In a drive wheel, this ring joins two bearings, a tyred aluminium rim and a ring gear, and must keep bearings and gear together when the rim is pulled off towards the motor. Along the axle from mid-tread, the bearings, 150 mm outside, fill −22 to 18 with their spacer and a snap ring after them; the rim's 158 mm bore covers −30 to 17 and its 180 mm recess goes on to 37.5; the ring gear seats at 24 with twelve M6 screws that come through the rim on R85, every 30° from 0°, and two 4 mm dowels on R84.5 at 45 and 225°; and a pinion in the fixed housing, reaching 78.8 mm from the axis, ends at 24.5. It turns under 4,415 N and up to 173 Nm, warms in use, and is needed 1,500 times a year.

The bearings' outer rings turn under the load, so they would creep in a loose seat. I bore the seat 0.03 mm tight and choose ductile iron, which grows about as the rings do. Aluminium would lose that fit after some 18 K. A sand casting gives the flanged ring, and turning, drilling and milling do the rest.

Between 150 and 158 mm only 4 mm of wall remains, but the rim backs it. A lip of 143 mm bore stops the bearings on the motor side and a snap ring holds them on the other. The 7 mm flange takes the ring gear's screws and gives the rim a stop. Those screws must come out before the rim does; the gear then hangs on its dowels, and the fixed housing, 1.5 mm behind its teeth, keeps it on them.

One dowel has a round hole and the other a radial slot, so the pair never fights over its spacing. A recess 160 mm across leaves 2.5 mm before the pinion's end. Bearing seat and gear face are turned in one chucking, and the dowels' hole and slot are made in it too, because the gear must run true and only the dowels centre it.

CAD program (CadQuery, mm):

```python
"""Wheel hub. It keeps bearings and ring gear in place while the tyre is changed"""

import math
import cadquery as cq

SLIP = 0.02
EASY = 0.1
CLEARANCE = {3: 3.2, 4: 4.5, 5: 5.5, 6: 6.6, 8: 9}
WHEEL_HUB_D, WHEEL_HUB_FROM, WHEEL_LIP_D, WHEEL_FLANGE_AT = 158, -25, 143, 17
WHEEL_BEARING_GRIP, RIM_GRIP = 0.03, 0.05  # the middle of N7 in the hub, and the rim on the hub; together they take 0.03 of the bearings' C3 play
HUB_RELIEF_D, HUB_RELIEF_AT = 160, 22  # 2.5 clear of the pinion's end; wheel and countershaft float 0.9 at most
RING_SPIGOT_D = 180
RING_FROM = 24
RING_SCREW_R = 85
RING_SCREWS = 12
RING_DOWEL_R, RING_DOWEL_ANGLES = 84.5, (45, 225)  # each behind a tooth, midway between its roots and the spigot
RING_DOWEL_D = 4
RING_DOWEL_SLOT = (4.6, RING_DOWEL_D + SLIP)  # in the hub, for the second dowel, along the line between the two
WHEEL_BEARING_OUTSIDE, WHEEL_BEARING_WIDTH, WHEEL_BEARING_AT, SPACER_WIDTH = 150, 16, -22, 8  # 61824
SNAP_AT = WHEEL_BEARING_AT + 2 * WHEEL_BEARING_WIDTH + SPACER_WIDTH
SNAP_THICK = 2.5
WHEEL_GROOVE_D = 153


def polar(radius, angle, up=0):
    return radius * math.cos(math.radians(angle)), up + radius * math.sin(math.radians(angle))


RING_HOLES = [polar(RING_SCREW_R, k * 360 / RING_SCREWS) for k in range(RING_SCREWS)]
RING_DOWELS = [polar(RING_DOWEL_R, a) for a in RING_DOWEL_ANGLES]


def chamfered(profile):
    """The profile's points as (radius, station), with each chamfer worked out."""
    spots, points = [cq.Vector(p[0] / 2, p[1]) for p in profile], []
    for k, (spot, given) in enumerate(zip(spots, profile)):
        sides = (spots[k - 1], spots[(k + 1) % len(spots)])
        points += [spot + (side - spot).normalized() * given[2] for side in sides] if len(given) > 2 else [spot]
    return [(p.x, p.y) for p in points]


def pin_slot(size, place, station, angle, depth):
    """A slot of that length and width, with a lead-in at its mouth."""
    mouth = cq.Plane(origin=(*place, station), xDir=(*polar(1, angle), 0), normal=(0, 0, -1))
    lead_in = cq.Workplane(mouth).slot2D(*(side + 1 for side in size)).extrude(0.5, taper=45)
    return cq.Workplane(mouth).slot2D(*size).extrude(depth).union(lead_in)


WHEEL_SEAT_D, RIM_SEAT_D = WHEEL_BEARING_OUTSIDE - WHEEL_BEARING_GRIP, WHEEL_HUB_D + RIM_GRIP
WHEEL_HUB_OUTSIDE = [(RIM_SEAT_D, WHEEL_HUB_FROM, 1), (RIM_SEAT_D, WHEEL_FLANGE_AT), (RING_SPIGOT_D - EASY, WHEEL_FLANGE_AT, 0.5), (RING_SPIGOT_D - EASY, RING_FROM, 0.3)]
WHEEL_HUB_INSIDE = [(WHEEL_LIP_D, WHEEL_HUB_FROM, 0.5), (WHEEL_LIP_D, WHEEL_BEARING_AT), (WHEEL_SEAT_D, WHEEL_BEARING_AT), (WHEEL_SEAT_D, SNAP_AT), (WHEEL_GROOVE_D, SNAP_AT),
                    (WHEEL_GROOVE_D, SNAP_AT + SNAP_THICK + 0.1), (WHEEL_SEAT_D, SNAP_AT + SNAP_THICK + 0.1), (WHEEL_SEAT_D, HUB_RELIEF_AT, 0.5),
                    (HUB_RELIEF_D, HUB_RELIEF_AT), (HUB_RELIEF_D, RING_FROM, 0.3)]

hub = (
    cq.Workplane("XZ")
    .polyline(chamfered(WHEEL_HUB_OUTSIDE + WHEEL_HUB_INSIDE[::-1]))
    .close()
    .revolve(360, (0, 0, 0), (0, 1, 0))
    .copyWorkplane(cq.Workplane("XY", origin=(0, 0, RING_FROM)))
    .pushPoints(RING_HOLES)
    .hole(CLEARANCE[6])
    .pushPoints(RING_DOWELS[:1])
    .cskHole(RING_DOWEL_D, RING_DOWEL_D + 1, 90)
    .cut(pin_slot(RING_DOWEL_SLOT, RING_DOWELS[1], RING_FROM, RING_DOWEL_ANGLES[1], RING_FROM - WHEEL_FLANGE_AT))
)

result = hub
```
